We need 2,000 rods a year for an electric cylinder whose 10 mm ball screw runs up inside the rod. Measure from the end face that seats in the piston. The piston has an M15 x 1 thread from 1.5 to 14 mm and a 15.5 mm pilot bore from 14 to 25 mm. The screw, with a guide 10.7 mm in diameter near its tip, reaches up to 130 mm into the rod. With the rod retracted, a bush of 16 mm bore lies from 146 to 164 mm and a wiper's lip at 169 mm; the joint at the rod's front end must then be outside the wiper. An end piece with an M12 x 1 stub, 14 mm long, screws into that front end. The rod slides 100 mm at 150 mm/s in room air and pushes 300 N.

The screw needs a hollow rod, and wiper and bush need a smooth one that does not rust. I turn it from 304 stainless tube and grind the outside to 15.95 mm, which leaves 0.05 mm in the bush.

The 11 mm bore clears the screw by 0.5 mm all round and lets the tip guide run with 0.15 mm. At 170 mm the rod ends 1 mm beyond the wiper's lip when retracted.

At the piston end the work is divided: the flat end face takes the thrust, 10 mm of M15 x 1 pulls it tight, and a 15.48 mm pilot centres it. All three are cut in one chucking so that the rod stands square. The thinnest section is at the end face, 13.9 mm over the bore's 11.6 mm chamfer, or 46 mm². At 300 N it carries 6.5 MPa. The thread relief, 13.6 mm over the 11 mm bore, has 50 mm² and carries 6 MPa.

The front end is threaded M12 x 1 for 15 mm, 1 mm more than the stub, so the end piece closes on the rod's face.

CAD program (build123d, mm):

```python
"""Rod. A ground tube. z = 0 is the end face that seats in the piston; thread and pilot follow it."""

from build123d import *

STROKE = 100
THREAD_RELIEF = (1.4, 2)  # under the diameter, and wide
FINE = 1  # pitch of the rod's fine threads
EDGE, LEAD_IN = 0.3, 0.5
BARREL_L = 172
PILOT_H = 4
BUFFER = (22, 31, 3)
OVERRUN = 5  # to the buffer at each end of the stroke; from full speed with full load the axis stops in 3.4
PISTON_L = BARREL_L - STROKE - 2 * (PILOT_H + BUFFER[2] + OVERRUN)
PISTON_NECK_H = 12
ROD_D, ROD_PLAY, ROD_BORE, ROD_L = 16, 0.05, 11, 170
ROD_THREAD, ROD_NOSE, ROD_THREAD_Z, ROD_END_THREAD, ROD_END_STUB = 15, 3, 13, 12, 14
ROD_PILOT_D = 15.5
ROD_SEAT_Z = 35
ROD_STUB = PISTON_L + PISTON_NECK_H - ROD_SEAT_Z + 0.5


def half_section(*corners):
    """The sketch to revolve about Z. Corners are (diameter, z), or (diameter, z, chamfer)."""
    spots = [Vector(c[0] / 2, c[1]) for c in corners]
    points = []
    for k, corner in enumerate(corners):
        if len(corner) == 2:
            points.append(spots[k])
        else:
            points += [spots[k] + (spots[n % len(spots)] - spots[k]).normalized() * corner[2] for n in (k - 1, k + 1)]
    with BuildSketch(Plane.XZ) as section:
        with BuildLine():
            Polyline(*points, close=True)
        make_face()
    return section.sketch


outside, nose, pilot = ROD_D - ROD_PLAY, ROD_THREAD - FINE - 0.1, ROD_PILOT_D - 0.02
relief, run_out = ROD_THREAD - THREAD_RELIEF[0], ROD_THREAD_Z + THREAD_RELIEF[1]
with BuildPart() as rod:
    revolve(half_section((ROD_BORE, 0, EDGE), (nose, 0), (nose, ROD_NOSE - 0.5), (ROD_THREAD, ROD_NOSE), (ROD_THREAD, ROD_THREAD_Z), (relief, ROD_THREAD_Z), (relief, run_out), (pilot, run_out, LEAD_IN),
                         (pilot, ROD_STUB), (outside, ROD_STUB), (outside, ROD_L, LEAD_IN), (ROD_END_THREAD, ROD_L), (ROD_END_THREAD, ROD_L - ROD_END_STUB - 1), (ROD_BORE, ROD_L - ROD_END_STUB - 1)), Axis.Z)

result = rod.part
```
